- Backing in the end of a towel-rail tube where it is screwed into a corner socket. Each washbasin has four; 8,000 a year.
- Datum: the socket's floor, which the plug touches. The socket is 26 mm deep with a 30.4 mm bore.
- Tube: 30 mm outside, 27 mm bore, ending 1.5 mm from the datum.
- An M5 × 12 screw comes up from below, 13 mm from the datum. Its tip stops 5 mm short of the axis.
- A rubber ring of 30 mm bore is pushed over this end in assembly and must not be cut.
- A pull of 600 N along the rail goes through the screw.
- Fixed for good before plating; the tube must vent and drain through it.

Without a backing, the M5 screw would have only 1.5 mm of tube to hold, and tightening it would dent the wall. The plug is 26 mm long, so it supports the tube through the full depth of the socket.

I turn it from C360 brass bar to 26.7 mm, for a solder gap of 0.15 mm a side. The rim, 1.5 mm thick, sits on the tube's end and sets the depth. It tapers from 30 to 29 mm, a lead-in for the rubber ring.

An 8 mm hole along the axis vents the solder joint and drains the plating baths. It still leaves 9.3 mm of brass below it, and the screw engages about 8 mm of that. The M5 thread is in one side only, 13 mm from the end. It is tapped after soldering, through the hole in the tube, so the two line up.

The model, in CadQuery:

```python
"""Rail plug."""

import cadquery as cq

RAIL_D = 30
TUBE_WALL = 1.5
SOLDER_GAP = 0.3
SOCKET_END = 51
SOCKET_FLOOR = 25
TEE_SCREW = 5
TEE_SCREW_AT = 38
RAIL_PLUG_D, RAIL_PLUG_L = RAIL_D - 2 * TUBE_WALL - SOLDER_GAP, SOCKET_END - SOCKET_FLOOR  # backs the tube all through its socket
PLUG_RIM, LEAD_IN = 1.5, 0.5  # the rim squares a plug on its tube's end; on a rail it tapers for the O-ring to pass
VENT = 8  # lets air and flux out in soldering
RAIL_THREAD = TEE_SCREW_AT - SOCKET_FLOOR
RAIL_PLUG_OUTSIDE = [(RAIL_PLUG_D / 2, RAIL_PLUG_L), (RAIL_PLUG_D / 2, PLUG_RIM), (RAIL_D / 2, PLUG_RIM), (RAIL_D / 2 - LEAD_IN, 0)]

plug = (
    cq.Workplane("XZ")
    .polyline([(0, 0), (0, RAIL_PLUG_L), *RAIL_PLUG_OUTSIDE])
    .close()
    .revolve(360, (0, 0), (0, 1))
    .faces(">Z").edges("%CIRCLE").fillet(1)
    .faces("<Z").edges("%CIRCLE").fillet(0.3)
)
plug = plug.cut(cq.Workplane("XY").circle(VENT / 2).extrude(RAIL_PLUG_L))
plug = plug.cut(
    cq.Workplane("XZ", origin=(0, 0, RAIL_THREAD)).circle(TEE_SCREW / 2).extrude(RAIL_D / 2)
)

result = plug
```
